A conveyor's head shaft runs in two bearings, each on a sliding plate that sets the belt's tension. Please design the guide that keeps such a plate level; one lies above it and one below.

From the shaft's axis at mid-setting, the sliding plate reaches from x −72 to 132 and 45 up and down. It is 12.7 thick, lies flat on a 3 mm steel side wall and moves 15 each way along x. Once set, it is clamped. If the clamps work loose, the drive chain can lift one plate with 2 kN. A tensioning lug stands at x −134, the wall ends at x 178 beside the upper guide, and a guard begins 24 out from the wall. Chips and coolant get everywhere. We use 120 a year.

A straight edge is all that this job needs, so the guide is a length of 12.7 mm square S235 bar, sawn to 240 and welded to the wall. It has no holes and no machined face.

The bar is as thick as the sliding plate, so the plate bears over its full edge and nothing stands out toward the guard. At 2 kN the pressure on that edge is under 1 MPa; the weld matters more than the section.

It runs from x −79 to 161. At the outer end of the setting the plate reaches 147 and is still fully guided. At the inner end it stands 8 past the bar, which leaves most of its length held. The guide is set 0.5 off the plate's edge, so that paint and some weld distortion don't jam it. Weld it along the side away from the plate and across both ends, stopping 3 short of the plate's side: a bead in that gap would jam the plate.

The model, in CadQuery:

```python
"""Take-up guide. x is the machine's, with the shaft's axis at 5124 in mid-setting; y and z start from the bar's middle."""

import cadquery as cq

PLATE_13 = 12.7
TAKE_UP_GUIDE = (5045, 5285)


result = cq.Workplane("YZ", origin=(TAKE_UP_GUIDE[0], 0, 0)).rect(PLATE_13, PLATE_13).extrude(TAKE_UP_GUIDE[1] - TAKE_UP_GUIDE[0])
```
